The idle-side end of a flail head must close a folded 3 mm hood and carry the rotor's bearing. From the rotor's axis, x forward and z up, the hood's outer corners lie at (-183, -42), (-183, 76), (-78, 176), (78, 176) and (183, 76), with a front lip out to x 219 at z 76 and a chain carrier under it out to x 264; M10 bolts hold a flange bearing on an 83 mm square about a 30 mm shaft, a skid at (-145, -58), (127, -52) and (195, 14), a push bar at (18, 155) and (61, 155), and the chain carrier at (203, 42). A lost flail shakes the bearing with 1.3 kN at 43 Hz, stones strike the inside at 43 m/s, and in tilling the axis sinks to 91 mm above the soil, where the piece mustn't drag; 300 a year.

One flat piece can be bearing seat, side guard and mounting for everything bolted to the head's end. It is laser-cut from 6 mm S235, so all holes are placed in one setting. S235 welds readily to the hood and dents under stones rather than cracking.

The outline follows the hood's corners, so the hood butts against it and the plate locates the folded sheet in the jig. A tongue under the front lip, from z 50 to 76, closes the chain carrier's end.

The lower edge stops 76 mm below the axis, and from x 70 it rises forward to (140, -62). When the head tills, the nose tips down 11°, and an edge that ran level as far as x 100 would come to 100 sin 11° + 76 cos 11° = 94 mm below the axis, 3 mm into the soil. The corner at (70, -76) comes to 70 sin 11° + 76 cos 11° = 88 mm, and the one at (140, -62) to 88 mm too, so the edge passes 3 mm above the soil. It keeps about 7 mm of steel under the skid's hole at (127, -52).

A 45 mm hole clears the shaft, and the M10 holes are 11 mm, enough to align the bearing after welding. There are no spare holes: near the upper edge even a 9 mm one would open into the flails' chamber, and smaller stones could fly out through it at up to 43 m/s.

The part in CadQuery (millimetres):

```python
"""End plate right, drawn flat about the rotor's axis: x forward, y up (the brief's z), the thickness along z."""

import cadquery as cq

UCF206 = (30, 108, 83, 14, 31, 40, 2.1, 40.2)
END_T = 6
SHELL_TOP, SHELL_FLAT, SHELL_R, LIP_Z, LIP_X, SHELL_REAR_Z = 176, 78, 183, 76, 264, -42
PUSH_BOLTS = [(18, 155), (61, 155)]
SKID_BOLTS = [(-145, -58), (127, -52), (195, 14)]
CARRIER_BOLT = (203, 42)
CLEAR = {4: 4.5, 5: 5.5, 6: 6.6, 8: 9, 10: 11, 12: 12.5, 16: 16.5}


def outline(points, thickness):
    """A plate, centred on z = 0, through corners (x, y) or (x, y, radius)."""
    plate = (
        cq.Workplane("XY", origin=(0, 0, -thickness / 2))
        .polyline([point[:2] for point in points])
        .close()
        .extrude(thickness)
    )
    for x, y, *radius in points:
        if radius:
            plate = plate.edges(cq.selectors.NearestToPointSelector((x, y, 0))).fillet(radius[0])
    return plate


def end_plate():
    return outline(
        [
            (-SHELL_R, SHELL_REAR_Z),
            (-165, -76, 6),
            (70, -76),
            (140, -62, 6),
            (212, 4, 6),
            (218, 50),
            (LIP_X, 50, 4),
            (LIP_X, LIP_Z),
            (SHELL_R, LIP_Z, 3),
            (SHELL_FLAT, SHELL_TOP, 6),
            (-SHELL_FLAT, SHELL_TOP, 6),
            (-SHELL_R, LIP_Z, 6),
        ],
        END_T,
    )


def end_plate_holes(plate):
    return (
        plate.faces(">Z")
        .workplane(origin=(0, 0, 0))
        .pushPoints([(0, 0)])
        .hole(45)
        .rarray(UCF206[2], UCF206[2], 2, 2)
        .hole(CLEAR[10])
        .pushPoints(PUSH_BOLTS + SKID_BOLTS + [CARRIER_BOLT])
        .hole(CLEAR[10])
    )


result = end_plate_holes(end_plate())
```
